- Sits between two gears in the roller drive of a robot vacuum and bridges the distance between them.
- Turns on a fixed 2 mm steel pin. Datum: the gearbox's outside face toward the roller, measured from there into the box along the pin in mm.
- Thrust faces of the box: at 2.2 and 13.8.
- Driving pinion: acetal, module 0.8, 12 teeth, profile shift +0.3, 17.6 away.
- Driven gear: acetal, module 0.8, 24 teeth, shift +0.3, 22.4 away, on the roller's axle. Both mesh between 2.4 and 7.8.
- A larger wheel on the pinion's shaft, tip radius 15.4, turns between 8.4 and 13.4.
- The roller turns at 1,300 rpm and takes 0.042 N m, at most 0.085.
- Greased and closed in; quiet running matters.
- 100,000 a year.

The two centre distances and the mates' teeth call for 32 teeth of module 0.8 with a shift of −0.3. I mould the gear in PA6, because both mates are acetal and unlike plastics run together with less wear and noise.

The largest tooth force is 85 N mm / 9.6 mm = 8.9 N. Over a face of 5.4 and module 0.8 that is 2 MPa, or about 6 MPa with the tooth-form factor. The teeth bend both ways in an idler, and this leaves ample room for that.

The hub is 11.2 long between thrust faces 11.6 apart, so it has 0.4 end play and cannot tilt far. Beside the teeth it is 5 across. Beyond them the large wheel's tips pass 17.6 − 15.4 = 2.2 from the pin's axis, so there the hub shrinks to 3.8 across; at 5 it would collide.

The web is 2.2 thick, recessed from both sides. Its three gates sit there, clear of the hub's thrust faces.

The model, in CadQuery:

```python
"""Idler gear."""

import math
import cadquery as cq

CASE_W = 16
LANE_A, LANE_B = (2.4, 7.8), (8.4, 13.4)  # the gears' two planes
IDLER = (0.8, 32, -0.3)


def polar(radius, angle):
    return radius * math.cos(math.radians(angle)), radius * math.sin(math.radians(angle))


def disc(d, start, end):
    return cq.Workplane("XY", origin=(0, 0, start)).circle(d / 2).extrude(end - start)


def tip(gear):
    return gear[0] * (gear[1] / 2 + 1 + gear[2])


def teeth(gear, start, end):
    """Involute teeth of 20 degrees with a moulding's backlash; the first points along x."""
    module, count, shift = gear
    pressure = math.radians(20)
    base, root = module * count / 2 * math.cos(pressure), tip(gear) - 2.25 * module
    involute = lambda a: math.tan(a) - a
    half = lambda r: math.degrees((math.pi / 2 + 2 * shift * math.tan(pressure) - 0.12) / count + involute(pressure) - involute(math.acos(min(base / r, 1))))
    foot = max(base, root)
    radii = foot, (foot + tip(gear)) / 2, tip(gear)
    outline = cq.Workplane("XY", origin=(0, 0, start))
    for k in range(count):
        turn = 360 * k / count
        up, down = ([polar(r, turn + s * half(r)) for r in radii] for s in (-1, 1))
        feet = [polar(root, turn - half(foot)), polar(root, turn + half(foot))]
        outline = outline.lineTo(*feet[0]) if k else outline.moveTo(*feet[0])
        if foot > root:
            outline = outline.lineTo(*up[0])
        outline = outline.threePointArc(up[1], up[2]).lineTo(*down[2]).threePointArc(down[1], down[0])
        if foot > root:
            outline = outline.lineTo(*feet[1])
    return outline.close().extrude(end - start)


def gear_wheel(gear, lane):
    """A toothed rim on a web."""
    rim = 2 * (tip(gear) - 2.25 * gear[0] - 1.5)
    return (
        teeth(gear, *lane)
        .cut(disc(rim, lane[0], lane[0] + 1.6))
        .cut(disc(rim, lane[1] - 1.6, lane[1]))
    )


result = (
    gear_wheel(IDLER, LANE_A)
    .union(disc(5, LANE_A[0] - 0.1, LANE_A[1]))
    .union(disc(3.8, LANE_A[1], LANE_B[1] + 0.1))  # slim where the large wheel on the pinion's shaft passes
    .cut(disc(2.15, 0, CASE_W))
)
```
